Inside a zinc furnace's steel case, each long side needs insulation between the case and three heating rods whose surface reaches 820 °C. The space is 744 mm long between the end plates and 271 mm high between the floor board and the roof board, which weighs about 3 kg and rests on the side and end boards; the rods are 30 mm thick, with their axes 96 mm from the case's inner face. The insulation goes in from one end of the case, the end boards then stand between the two sides, and 40 pieces a year are needed.

The rods leave 96 - 15 = 81 mm between themselves and the case. I fill 75 mm of that, which keeps the board 6 mm clear of the rods.

Ceramic fibre board stands the 820 °C and is stiff enough to carry its share of the roof board without a frame. With a conductivity of about 0.15 W/m K, and the case at some 140 °C, one side loses 0.15 x 0.744 x 0.271 x 680 / 0.075 = 270 W. That is an estimate, to be checked on the first furnace.

Each side is a single piece, 744 x 271 x 75 mm, so no joint lies behind the rods. It runs the full length of the case, and the end boards butt against its inner face. It needs no holes, as the rods enter through the ends. That leaves only straight saw cuts.

The part in build123d (millimetres):

```python
"""Side lining."""

from functools import cache
from build123d import *

def span(size):
    """A size is (from, to), or a width about zero."""
    return tuple(sorted(size)) if isinstance(size, tuple) else (-size / 2, size / 2)


def block(x, y, z, radius=0, along=Axis.Z, mode=Mode.ADD):
    """A box between limits; radius rounds the edges that run along one axis."""
    (x0, x1), (y0, y1), (z0, z1) = span(x), span(y), span(z)
    solid = Solid.make_box(x1 - x0, y1 - y0, z1 - z0, Plane((x0, y0, z0)))
    add(solid.fillet(radius, solid.edges().filter_by(along)) if radius else solid, mode=mode)


FURNACE_LENGTH = 750
FURNACE_HEIGHT = 400
FURNACE_FLOOR = 6
FURNACE_SHEET = 3
LINING = 75
LINED_Y = FURNACE_LENGTH / 2 - FURNACE_SHEET
ROOF_LINING = 40
LINING_HEIGHT = FURNACE_HEIGHT - FURNACE_FLOOR - LINING - ROOF_LINING - 8  # 8 of air stays between the roof board and the case's top plate


@cache
def make_side_lining():
    with BuildPart() as piece:
        block(2 * LINED_Y, (0, LINING_HEIGHT), (0, LINING))
    return piece.part


result = make_side_lining()
```
